- Closes the top of a hollow aluminium column at the back of a delivery robot, at hand height.
- Column: 196 x 28 mm. The corners are rounded to 7 mm on its outer face and to 1.5 mm on its inner one.
- Threads in the column's end: M5, 20 mm deep, at 70 mm either side of the middle, 8.5 and 20.5 mm from the inner face.
- The column's sawn edge should not show.
- Nobody should be tempted to stand a cup on it.
- Hands rest on it while the robot is pushed, so no sharp edges.
- Indoors, wiped daily; white, like the robot's other covers.
- 1,000 a year.

A flat lid would invite cups, so the top is crowned: 16 mm high at the ends and 26 mm in the middle. Its edge is rounded to 1.2 mm for the hands that rest there.

At its foot the cap is 0.8 mm larger than the column all round. This small eave hides the sawn edge and covers differences between the two pieces. From there the sides taper by 1.5 degrees, which also lets the part leave its mould.

It is moulded in white ABS with walls of 2.2 mm. Two wells, 9 mm wide, lead down to the outer pair of threads. Each leaves a 2.5 mm floor under the screw's head, resting on the column's end, so tightening squeezes that floor and not the crown. An M5 x 20 screw then reaches 17.5 mm into the column.

Hands also rest on the mouths of the two wells in the crown and on the outer edge of the foot. Left square, these would be sharp, so the mouths are rounded to 1 mm and the foot's edge to 0.5 mm. Seen from above, the eave still reaches 0.8 mm past the column and hides the sawn edge; 0.3 mm of its underside stays flat. The mould parts where the foot's rounding ends, 0.5 mm up.

The part in CadQuery (millimetres):

```python
"""Column cap."""

import math
import cadquery as cq

SIDES = (-1, 1)
CLEAR = {3: 3.4, 4: 4.5, 5: 5.5, 6: 6.6, 8: 9}  # clearance holes of metric screws
DRAFT = 1.5
BOSS_DRAFT = 0.75
COLUMN_W = 196
COLUMN_D = 28
COLUMN_R = 7
PORT_X, PORT_Y = 70, (8.5, 20.5)  # screw ports
CAP_H, CAP_CROWN, CAP_WALL, CAP_SEAT, CAP_EAVE, CAP_BLEND = 16, 10, 2.2, 2.5, 0.8, 1.2
CAP_MOUTH_BLEND, CAP_FOOT_BLEND = 1, 0.5  # hands also rest on the wells' mouths and the foot's outer edge


def slope(height):
    return height * math.tan(math.radians(DRAFT))


def column_outline(inset, z):
    """The column's envelope: well rounded at its outer face, nearly square at the inner one."""
    outline = (
        cq.Sketch()
        .rect(COLUMN_W - 2 * inset, COLUMN_D - 2 * inset)
        .vertices(">Y")
        .fillet(COLUMN_R - inset)
        .reset()
        .vertices("<Y")
        .fillet(max(1.5 - inset, 0.8))
        .reset()
    )
    return outline.moved(cq.Location(cq.Vector(0, COLUMN_D / 2, z)))


def cap_body(depth=0):
    radius = ((COLUMN_W / 2) ** 2 + CAP_CROWN**2) / (2 * CAP_CROWN)
    crown = (
        cq.Workplane("XZ", origin=(0, 0, CAP_H + CAP_CROWN - radius))
        .circle(radius - depth)
        .extrude(50, both=True)
    )
    heights = (-3 if depth else 0, CAP_H + CAP_CROWN + 2)
    body = (
        cq.Workplane("XY")
        .placeSketch(*[column_outline(depth + slope(z) - CAP_EAVE, z) for z in heights])
        .loft(ruled=True)
        .intersect(crown)
    )
    if not depth:
        body = body.faces(">Z").edges().fillet(CAP_BLEND)
        body = body.faces("<Z").edges().fillet(CAP_FOOT_BLEND)
    return body


ports = [(s * PORT_X, PORT_Y[1]) for s in SIDES]

wells = (
    cq.Workplane("XY")
    .pushPoints(ports)
    .circle(12.4 / 2)
    .extrude(30, taper=-BOSS_DRAFT)
    .intersect(cap_body(CAP_WALL / 2))
)

seats = cq.Workplane("XY", origin=(0, 0, CAP_SEAT)).pushPoints(ports)
bores = seats.circle(4.5).extrude(30, taper=-BOSS_DRAFT)
screws = (
    cq.Workplane("XY", origin=(0, 0, CAP_SEAT))
    .pushPoints(ports)
    .circle(CLEAR[5] / 2)
    .extrude(5, both=True)
)

cap = cap_body().cut(cap_body(CAP_WALL)).union(wells).cut(bores).cut(screws)
mouths = cap.faces(">Z").val().innerWires()
cap = cap.newObject([edge for wire in mouths for edge in wire.Edges()]).fillet(CAP_MOUTH_BLEND)

result = cap
```
